- Job: close the hole through which a motor's two cables cross a robot's elbow housing.
- The hole is plain, as cast, Ø40, without groove or shoulder. The part sits 26 mm inside its mouth.
- One power cable of Ø16 and one encoder cable of Ø7 pass through. Both have connectors at each end before they are fitted.
- The cables bend just outside the hole and are clipped there, so only small movements reach this part.
- Splashing water and dust from outside.
- It is pushed in by hand, and must hold itself in place.
- 300 pieces a year.

With no groove to sit in, the bush holds by its own squeeze. It is a Ø42 disc for a Ø40 hole, cut from 8 mm nitrile sheet. Soft rubber also follows the rough cast wall, which a hard plug would not seal.

Its two holes are 15.5 and 6.5 mm, each 0.5 mm under its cable. They sit on opposite sides of the centre, with 5 mm of rubber between them and at least 7 mm to the rim. Each is slit outward to the rim, in opposite directions, so the finished cables are laid in from the side. Pressing the disc into the hole closes both slits.

Friction alone keeps it there. The clip outside has to take any pull on the cables.

CAD program (FreeCAD, mm):

```python
"""Motor bush."""

import FreeCAD as App
import Part
from FreeCAD import Vector

BUNDLE = {(3, 0): (16, 15, 2.5), (3, 1): (7, 19.5, -9)}
BUSH_T = 8
BUSH_SPREAD = (1.3, 1.3)
SLIT = 0.2
CABLE_HOLE_D = 40


def bush(edge, lines, place):
    """A hole for each of these lines, 0.5 under its diameter, so that the rubber seals on it. Each is slit to the rim,
    so that a line is laid in with its plugs on. place: where a point of the bundle comes to lie."""
    holes, slits = [], []
    for line in lines:
        d, u, v = BUNDLE[line]
        x, y = place(u, v)
        holes.append(Part.makeCylinder((d - 0.5) / 2, BUSH_T + 1, Vector(x, y, -0.5)))
        # up or down from the middle of the hole, past the rim
        low = y if v > 0 else y - edge / 2
        slits.append(Part.makeBox(SLIT, edge / 2, BUSH_T + 1, Vector(x - SLIT / 2, low, -0.5)))
    piece = Part.makeCylinder(edge / 2, BUSH_T)
    return piece.cut(slits).removeSplitter().cut(holes)


MOTOR_3_LINES = (16.5, -1.5)  # their middle in the bundle

result = bush(CABLE_HOLE_D + 2, [(3, 0), (3, 1)],
              lambda u, v: (BUSH_SPREAD[0] * (u - MOTOR_3_LINES[0]), BUSH_SPREAD[1] * (v - MOTOR_3_LINES[1])))
Part.show(result)
```
